A drone stands on two carbon skids, each a tube 18 mm outside with a 1 mm wall. Both ends of each tube are open and sharp. We need an end piece that closes the tube, grips the ground and softens the landing.

Halfway along each skid sits a joint that reaches 11.4 mm below the tube's axis. It must not touch flat ground when the aircraft stands on its end pieces.

A hard landing puts about 100 N on one end. The piece must stay on when it is dragged over grass or gravel, yet a user should be able to replace it in the field without tools or glue. Sun, rain, −20 to 50 °C. The aircraft takes four, so 80,000 a year.

The joint at mid-skid sets the diameter. At 24 mm the pad stands 12 mm below the tube's axis and keeps the joint 0.6 mm off flat ground, less what rubber and skid give under the weight. That is little: stones can still reach the joint, and a hard landing may press it down to the ground.

EPDM rubber stands sun and frost and grips wet ground. The pad is a simple cup, pressed in a two-part mould with a core.

Its bore is 17.4 mm for the 18 mm tube. That 3% stretch holds it without glue, over a depth of 17 mm, and it can still be pulled off by hand. On the tube it leaves about 3 mm of rubber under the load. A 3 mm end wall closes the tube and covers its sharp edge.

The outer end has a bevel, and the inner end tapers down towards the tube, so that grass and gravel slide past the edge rather than peel it off.

The part in OpenSCAD (millimetres):

```openscad
// Skid pad.

$fn = 96;

SKID_D = 18;
SKID_PAD_D = 24;
SKID_PAD_LENGTH = 20;

r = SKID_PAD_D / 2;

rotate_extrude()
    polygon([
        [0, -3],
        [r - 2, -3],
        [r, -1],
        [r, SKID_PAD_LENGTH - 8],
        [r - 1.6, SKID_PAD_LENGTH - 3],
        [SKID_D / 2 - 0.3, SKID_PAD_LENGTH - 3],
        [SKID_D / 2 - 0.3, 0],
        [0, 0]
    ]);
```
